A hung bathroom cabinet tips toward its user, so its lower rear edges push on the wall. The batten sits between the two, spreads that push, and also keeps the cabinet from being lifted off its hooks.

Datum: the cabinet's centre line and underside, z up. The gap between cabinet and wall is 4 mm. The side panels' rear edges run from 358 to 373 mm each way from the middle, and the batten must not show beyond them. Between the panels a rear rail with a flat back covers z = 15 to 81. Above it the back is open, so a screwdriver gets in. The wall bracket starts at z = 294.

A design load of 1,630 N presses on one panel's edge. The wall may be masonry, with 8 mm plugs set through the batten, or have studs 200 or 300 mm each side of the middle. Damp air. Quantity: 5,000 a year.

The gap fixes the thickness at 4 mm, and thin plywood fills it without metal edges against tiles. I make it 730 mm long, so it laps each panel's rear edge by 7 mm and stays 8 mm inside the cabinet's outline.

It is 115 mm high from the underside. Over that lap the push averages 1,630 / (7 x 115) = 2.0 MPa; the lowest part will see more as the cabinet tips.

It is glued to the back of the rear rail, which leaves a strip standing 34 mm above the rail. The four holes go there, at z = 98, where a screwdriver reaches them through the open back. They lie 200 and 300 mm each side of the middle, so two of them meet studs of either spacing. At 8.5 mm they let an 8 mm plug pass. The router cuts outline and holes in one go.

CAD program (CadQuery, mm):

```python
"""Wall batten, drawn lying flat: x runs from the cabinet's centre line, y is the height above its underside (the brief's z), and the face on the wall is z = 0."""

import cadquery as cq

BATTEN_L, BATTEN_H, BATTEN_T = 730, 115, 4  # it laps the panels' rear edges, which press on the wall through it
LOCK_Y, LOCK_Z, LOCK_HOLE = (-300, -200, 200, 300), 98, 8.5  # two wall screws in it keep the cabinet from being lifted off; their plugs pass the holes
LOCK_HOLES = [(y, LOCK_Z) for y in LOCK_Y]

result = (
    cq.Workplane("XY")
    .box(BATTEN_L, BATTEN_H, BATTEN_T, centered=(True, False, False))
    .translate((0, 0, -BATTEN_T))
    .pushPoints(LOCK_HOLES)
    .hole(LOCK_HOLE)
)
```
